Needed: 300 a year, two for each mower. The pair joins a flail head's shell to the upright plate that holds the head's pivot pin. Points are (forward of that plate's front face, above the pin's axis), in mm.
- The cheeks stand upright, 344 between their middles.
- The plate reaches from 86 below to 141 above the axis.
- A second plate holds the pin's front end and is welded between the cheeks. It lies from 54.5 to 64.5 forward, and reaches from 52 below to 90 above the axis.
- A bridge lies on top at 141 and ends 154.5 forward.
- The 4 mm shell slopes from (100.5, -30) to (232.5, 75). A box beam runs under it, from 24 to 144 along the slope.
- A rubber skirt's clamp with its bolts lies behind the slope's lower end, and its top is at -48.
- With one end of the head against a stump, the pair passes on 9 kN of thrust and a couple of 5.5 kN m about the upright axis.

The couple works on the pair as push and pull: 5.5 / 0.344 = 16 kN. With half the thrust, one cheek carries 20.5 kN. A flat plate in line with that force is the simplest answer, laser-cut from 8 mm S355.

The foot matters most, because a 4 mm shell alone would buckle under it. It runs 138 mm along the slope, from 8 to 146 mm, and so covers the whole width of the box beam. Over 138 × 8 mm the stress is 19 MPa.

At the rear the cheek is 219 mm high and meets the pin's plate, 8 mm short of its lower edge to leave room for the weld. From there the lower edge rises to -32 mm before it reaches the shell, which clears the skirt's clamp by 16 mm. But it rises too soon for the second plate: it passes there at -48 to -42 mm, so the plate's lowest 4 to 10 mm have no cheek to be welded to. The edge must get a further corner at (66, -60), which takes it 8 mm below that plate and still clears the clamp by 16 mm. The upper edge carries the bridge to its end and then slopes down toward the shell.

The model, in build123d:

```python
"""Mount cheek, drawn flat: x is forward and y is up. The front face of the pin's plate is at x = 567.5, and the pin's axis at y = 20."""

import math
from functools import cache
from build123d import *

S355 = "structural steel S355"
YELLOW = "#f0b400 paint"
TOOL_U = 530
TOOL_T = 15
BRIDGE_W = 161
SHELL = [(668, -75), (668, -10), (800, 95), (890, 140), (1030, 140), (1146, 111)]
MOUNT_U = TOOL_U + TOOL_T + 7.5
MOUNT_T = 15


def corners(points, r=0):
    """A flat face through points; corners take the radius r, or their own third number."""
    edges, ends = [], []
    for k, point in enumerate(points):
        here, radius = Vector(*point[:2]), point[2] if len(point) > 2 else r
        back, on = ((Vector(*points[j % len(points)][:2]) - here).normalized() for j in (k - 1, k + 1))
        half = math.radians(back.get_angle(on)) / 2
        a, b = (here + way * (radius / math.tan(half)) for way in (back, on))
        if radius:
            edges.append(Edge.make_three_point_arc(a, here + (back + on).normalized() * (radius / math.sin(half) - radius), b))
        ends.append((a, b))
    edges += [Edge.make_line(p[1], q[0]) for p, q in zip(ends, ends[1:] + ends[:1]) if (p[1] - q[0]).length > 1e-6]
    return Face(Wire(edges))


def outline(points, r=0, mode=Mode.ADD):
    add(corners(points, r), mode=mode)


PIECES = {}


def listed(make, name, entry):
    make = cache(make)
    make.piece, PIECES[name] = name, entry
    return make


def made(material, finish, **more):
    return lambda make: listed(make, make.__name__[5:].replace("_", " ").capitalize(), {"folder": make.__name__[5:], "material": material, "finish": finish, **more})


def on_slope(u):
    (u0, w0), (u1, w1) = SHELL[1:3]
    return u, w0 + (u - u0) * (w1 - w0) / (u1 - u0)


@made(S355, YELLOW)
def make_mount_cheek():
    with BuildPart() as p:
        with BuildSketch():
            outline([(MOUNT_U + MOUNT_T, -58), (650, -12), on_slope(674), on_slope(782), (782, 104), (722, BRIDGE_W), (MOUNT_U + MOUNT_T, BRIDGE_W)])
        extrude(amount=8)
    return p.part


result = make_mount_cheek()
```
